Job: carry a servo's gear shafts above its motor. Heights are from the case's top face, x from the output axis.

- Case: 40 x 20, middle at x = 10. Its pocket is 3.4 deep and 17.5 wide, from x = -8.75 to R8.75 about the motor, with R1.9 lands round screws at (-7.5, ±7.5). Two more screws: (27.5, ±7.5); all 2 mm.
- Top cover: recess 38.4 x 18.4, stop at 1.2.
- x = 0: bearing, bore 6, from 1.5 to 4, up to 330 N. A sensor's 3 mm shaft passes through; its 11 mm square body hangs from -3.3, and its 4 mm collar rises to -1.6.
- x = 10.85: bush 4.5 across, from -4.1 to -1.9, 165 N. Wheel, 15.66 across, from -1.8 to -0.8.
- x = 19.7: 2 mm pin, foot at 3.5, 40 N. Bell-shaped wheel above -0.4, 14.76 across, hollow 8.6 across up to 5.1.
- x = 19.85: motor face at -4.8, pilot 6.4 x 1.2, pinion 3.54 across from -2.5 to 0, driving the 15.66 wheel.

200,000 yearly.

Four axes must keep their distances, so one moulding carries them all. PA6-GF30 gives the stiffness.

A plug 17.4 mm wide enters the case, and a 1.2 mm flange, 38.2 x 18.2, is clamped by the cover.

The bearing slides on a hollow post, 5.98 mm across. 330 N acting 1.25 mm above its shoulder gives about 22 MPa. A flat 2.75 mm from the axis lets the 15.66 mm wheel drop past, with 0.27 mm to spare.

The pin's foot must stand over the motor pinion, so a dome covers the pinion and rises inside the bell. It is 7.9 mm across at the floor, with a 1.8 mm wall, and open towards the driven wheel. Five ribs brace its foot; they stop 0.4 mm below the bell. The pin is a light press in a 1.99 mm socket.

The bush is pressed into a 4.45 mm seat. A 6.42 mm bore centres the motor's pilot and so sets that mesh. Three walls below, 3 mm high, give the sensor a place to be bonded.

CAD program (build123d, mm):

```python
"""Gear deck. The origin is the middle of the case, 27.5 below its top face, so the output axis stands at x = -10.

The first wheel is the 15.66 mm one, the second is the bell; the potentiometer is the sensor.
"""

import math
from build123d import *

CASE_W = 20
WALL = 1.2
ROOT_R = 0.3
BAND_TOP_Z = 27.5
LIP_L, LIP_W, LIP_R, LIP_PLAY = 38.2, 18.2, 1, 0.05  # the flange that centres the top cover, and the plug's play in the case
DECK_TOP_Z = 28.7
LIP_LEAD = 0.25  # lead-in on the flange, the plug and the sensor's walls
SCREW_X, SCREW_Y = 17.5, 7.5
SCREW_HOLE_D = 2.2
SCREWS = [(x, y) for x in (-SCREW_X, SCREW_X) for y in (-SCREW_Y, SCREW_Y)]
OUTPUT_X = -10
CENTRE_X = OUTPUT_X + 10.85
END_X, MOTOR_X = CENTRE_X + 8.85, CENTRE_X + 9
PIN_D = 2  # the end pin
CENTRE_PIN_Z, END_PIN_Z = 23.4, 31
BORE_LEAD = 0.2
BUSH_D = 4.5
BUSH_H = 2.2
PLASTIC_PRESS, PIN_PRESS = 0.05, 0.01  # of the bush, and of the end pin, in their moulded seats
EDGE = 0.1
GEAR_GAP = 0.4
THRUST = 0.1  # each wheel's hub stands this far out of it, and takes the end thrust
FIRST_FACE = 1
SECOND_FACE = 1.5
OUTPUT_FACE = 5
FIRST_Z = CENTRE_PIN_Z + BUSH_H + THRUST
SECOND_Z = FIRST_Z + FIRST_FACE + GEAR_GAP
OUTPUT_Z = SECOND_Z + SECOND_FACE + GEAR_GAP
THIRD_Z = OUTPUT_Z + OUTPUT_FACE + GEAR_GAP
BELL_H = THIRD_Z - GEAR_GAP - SECOND_Z
BELL_ROOF = 1.4
BEARING_D = 6
POST_D = BEARING_D - 0.02
SHOULDER_D = 7
BLEND = 0.3
WEB = 0.9
SEAT_HALF = 8.55
DECK_HALF = 8.75
CORNER_BOSS_R, CORNER_BLEND = 2.1, 1.6
DECK_LOW_Z, DECK_FLOOR_Z, TRAY_HALF, WELL_R = 24.2, 25.4, 7.6, 8.05
POST_TOP_Z, POST_BORE_D = 31.4, 3.3
POST_FOOT_D, POST_FLAT, POST_RIBS = 7.4, 2.75, 5  # ribs brace the post's foot, and its flat clears the first wheel
DOME_TOP_Z, DOME_ROOF_Z, DOME_DRAFT, DOME_HOLLOW_D, WINDOW_X = 31.6, 30.2, 3, 4.1, MOTOR_X - 0.9
DOME_FOOT_D, DOME_RIBS, DOME_RIB_Z = 7.9, 5, SECOND_Z - GEAR_GAP  # the dome's wall and its ribs keep the end pin upright at stall
COLLAR_D, COLLAR_Z = 4, SECOND_Z + BELL_H - BELL_ROOF - THRUST
PILOT_RING_D, PILOT_PLAY = 8.8, 0.02  # the motor's pilot is a snug fit, and sets the first mesh
POT_WALL_L, POT_WALL_T, POT_WALL_H, POT_GLUE = 7, 1, 3, 0.1  # the potentiometer is bonded between three walls
PIP_X, PIP_D, PIP_Z = CENTRE_X - BUSH_D / 2, 1.6, DECK_LOW_Z - POT_WALL_H  # the deck is gated on a pip, clear of the motor
BASE_R = 0.5
MOTOR_FACE_Z = 22.7
MOTOR_PILOT_D = 6.4
POT_W = 11
POT_COLLAR_D = 4
POT_COLLAR_H = 2
UP = (Align.CENTER, Align.CENTER, Align.MIN)
DOWN = (Align.CENTER, Align.CENTER, Align.MAX)


def level(z):
    return Plane.XY.offset(z)


def edges_at(shape, z):
    return [edge for edge in shape.edges() if abs(edge.bounding_box().min.Z - z) + edge.bounding_box().size.Z < 0.01]


def slab(z, x0, x1, width, radius):
    with BuildSketch(level(z), mode=Mode.PRIVATE) as outline:
        with Locations(((x0 + x1) / 2, 0)):
            RectangleRounded(x1 - x0, width, radius)
    return outline.sketch


def room_outline(half, end_x=None):
    """The room in the middle case: it dodges the two screws at the sensor's end, and ends round the motor or square at end_x."""
    boss_r, blend = CORNER_BOSS_R + SEAT_HALF - half, CORNER_BLEND - SEAT_HALF + half
    screw, wall_x = Vector(-SCREW_X, SCREW_Y), OUTPUT_X - half
    along = math.sqrt((boss_r + blend) ** 2 - (SCREW_Y - half + blend) ** 2)
    side, end = Vector(screw.X + along, half - blend), Vector(wall_x + blend, screw.Y - along)
    on_side, on_end = (screw + (centre - screw).normalized() * boss_r for centre in (side, end))
    with BuildSketch(mode=Mode.PRIVATE) as outline:
        with BuildLine():
            Line((wall_x, 0), (wall_x, end.Y))
            RadiusArc((wall_x, end.Y), on_end, blend)
            RadiusArc(on_end, on_side, -boss_r)
            RadiusArc(on_side, (side.X, half), blend)
            if end_x is None:
                Line((side.X, half), (MOTOR_X, half))
                RadiusArc((MOTOR_X, half), (MOTOR_X + half, 0), half)
            else:
                FilletPolyline((side.X, half), (end_x, half), (end_x, 0), radius=blend)
            mirror(about=Plane.XZ)
        make_face()
    return outline.sketch


def dome(top_z):
    """The dome over the motor pinion, which carries the end pin; lower down it is the motor's pilot bore."""
    with BuildPart(mode=Mode.PRIVATE) as body:
        with Locations((MOTOR_X, 0, MOTOR_FACE_Z)):
            Cylinder((MOTOR_PILOT_D + PILOT_PLAY) / 2, DECK_FLOOR_Z - MOTOR_FACE_Z, align=UP)
        extrude(body.faces().sort_by(Axis.Z)[-1], top_z - DECK_FLOOR_Z, taper=DOME_DRAFT)
    return body.part


def dome_hollow():
    """The motor's pilot bore, the room for its pinion, and the window through which the first wheel reaches it."""
    with BuildPart(mode=Mode.PRIVATE) as hollow:
        add(dome(DOME_ROOF_Z))
        with Locations((WINDOW_X, 0, DECK_LOW_Z)):
            Box(CASE_W, CASE_W, CASE_W, align=(Align.MIN, Align.CENTER, Align.MIN), mode=Mode.SUBTRACT)
        with Locations((MOTOR_X, 0, DECK_LOW_Z)):
            Cone(DOME_HOLLOW_D / 2 + EDGE, DOME_HOLLOW_D / 2, DOME_ROOF_Z - DECK_LOW_Z, align=UP)
        with Locations((MOTOR_X, 0, MOTOR_FACE_Z)):
            pilot_r = (MOTOR_PILOT_D + PILOT_PLAY) / 2
            Cone(pilot_r + BLEND, pilot_r, BLEND, align=UP)
    return hollow.part


def post_bore():
    """The way of the potentiometer's collar and shaft through the bearing post."""
    with BuildPart(mode=Mode.PRIVATE) as bore:
        with Locations((OUTPUT_X, 0, DECK_LOW_Z)):
            Cylinder(POT_COLLAR_D / 2 + POT_GLUE, POT_COLLAR_H, align=UP)
            Cone(POST_BORE_D / 2 + EDGE, POST_BORE_D / 2, POST_TOP_Z - DECK_LOW_Z, align=UP)
    return bore.part


def post_pockets():
    """The pockets between the ribs that brace the bearing post."""
    with BuildSketch(mode=Mode.PRIVATE) as pockets:
        add(room_outline(TRAY_HALF, CENTRE_X))
        with Locations((CENTRE_X, 0)):
            Circle(WELL_R + WEB, mode=Mode.SUBTRACT)
        with Locations((OUTPUT_X, 0)):
            Circle(POST_FOOT_D / 2, mode=Mode.SUBTRACT)
            with PolarLocations(CASE_W / 2, POST_RIBS, 90, 180, endpoint=True):
                Rectangle(CASE_W, WALL, mode=Mode.SUBTRACT)
        offset(amount=-BASE_R)
        offset(amount=BASE_R)
    return pockets.sketch


with BuildPart() as deck:
    extrude(slab(BAND_TOP_Z, -LIP_L / 2, LIP_L / 2, LIP_W, LIP_R), DECK_TOP_Z - BAND_TOP_Z)
    with BuildSketch(level(DECK_LOW_Z)):
        add(room_outline(DECK_HALF - LIP_PLAY))
    extrude(amount=BAND_TOP_Z - DECK_LOW_Z)
    chamfer(edges_at(deck, DECK_LOW_Z) + edges_at(deck, DECK_TOP_Z), LIP_LEAD)
    with BuildSketch(level(DECK_FLOOR_Z)):  # the well of the first wheel, and the tray round the dome
        with Locations(((CENTRE_X + MOTOR_X) / 2, 0)):
            SlotCenterToCenter(MOTOR_X - CENTRE_X, 2 * TRAY_HALF)
        with Locations((CENTRE_X, 0)):
            Circle(WELL_R)
    extrude(amount=DECK_TOP_Z - DECK_FLOOR_Z, mode=Mode.SUBTRACT)
    fillet(edges_at(deck, DECK_FLOOR_Z), ROOT_R)
    extrude(post_pockets().moved(Location((0, 0, DECK_TOP_Z))), DECK_TOP_Z - DECK_FLOOR_Z, dir=(0, 0, -1), mode=Mode.SUBTRACT)
    with Locations(*[(x, y, DECK_TOP_Z) for x, y in SCREWS]):
        Hole(SCREW_HOLE_D / 2)
    with BuildPart() as post:  # the lower bearing's shoulder and post
        with Locations((OUTPUT_X, 0, DECK_TOP_Z)):
            Cylinder(SHOULDER_D / 2, OUTPUT_Z - DECK_TOP_Z, align=UP)
            Cylinder(POST_D / 2, POST_TOP_Z - DECK_TOP_Z, align=UP)
        chamfer(edges_at(post, POST_TOP_Z), BLEND)
        split(bisect_by=Plane.YZ.offset(OUTPUT_X + POST_FLAT), keep=Keep.BOTTOM)
    with BuildSketch(level(MOTOR_FACE_Z)):  # motor pilot ring and the boss of the lower bush
        with Locations((MOTOR_X, 0)):
            Circle(PILOT_RING_D / 2)
        with Locations((CENTRE_X, 0)):
            Circle(BUSH_D / 2 + WALL)
            Rectangle(MOTOR_X - CENTRE_X, WEB, align=(Align.MIN, Align.CENTER))
            Rectangle(WEB, POT_W)
    extrude(amount=DECK_LOW_Z - MOTOR_FACE_Z)
    with BuildSketch(level(DECK_LOW_Z)):  # the potentiometer's walls
        with Locations((OUTPUT_X, 0)):
            with PolarLocations((POT_W + POT_WALL_T) / 2 + POT_GLUE, 3, 90, 270):
                Rectangle(POT_WALL_T, POT_WALL_L)
    extrude(amount=-POT_WALL_H)
    chamfer(edges_at(deck, DECK_LOW_Z - POT_WALL_H), LIP_LEAD)
    underside = deck.faces().filter_by(Axis.Z).group_by(Axis.Z)[2][0]
    fillet([edge for wire in underside.inner_wires() for edge in wire.edges()], ROOT_R)
    with Locations((PIP_X, 0, PIP_Z)):
        Cylinder(PIP_D / 2, MOTOR_FACE_Z - PIP_Z, align=UP)
    add(dome(DOME_TOP_Z))
    with BuildSketch(level(DECK_FLOOR_Z)):  # the dome's wall, open towards the first wheel
        with Locations((MOTOR_X, 0)):
            Circle(DOME_FOOT_D / 2)
        split(bisect_by=Plane.YZ.offset(WINDOW_X))
    extrude(amount=DOME_TOP_Z - DECK_FLOOR_Z, taper=DOME_DRAFT)
    with BuildSketch(level(DECK_FLOOR_Z)):  # ribs under the second wheel tie it to the tray's wall
        with Locations((MOTOR_X, 0)):
            with PolarLocations(0, DOME_RIBS, -90, 180, endpoint=True):
                Rectangle(TRAY_HALF + ROOT_R, WALL, align=(Align.MIN, Align.CENTER))
    extrude(amount=DOME_RIB_Z - DECK_FLOOR_Z)
    with Locations((END_X, 0, DOME_TOP_Z)):
        Cylinder(COLLAR_D / 2, COLLAR_Z - DOME_TOP_Z, align=UP)
    add([dome_hollow(), post_bore()], mode=Mode.SUBTRACT)
    for x, low_z, top_z, d in ((CENTRE_X, CENTRE_PIN_Z, DECK_FLOOR_Z, BUSH_D - PLASTIC_PRESS), (END_X, END_PIN_Z, COLLAR_Z, PIN_D - PIN_PRESS)):
        with Locations((x, 0, top_z)):
            Cylinder(d / 2, top_z - low_z, align=DOWN, mode=Mode.SUBTRACT)
            Cone(d / 2, d / 2 + BORE_LEAD, BORE_LEAD, align=DOWN, mode=Mode.SUBTRACT)

result = deck.part
```
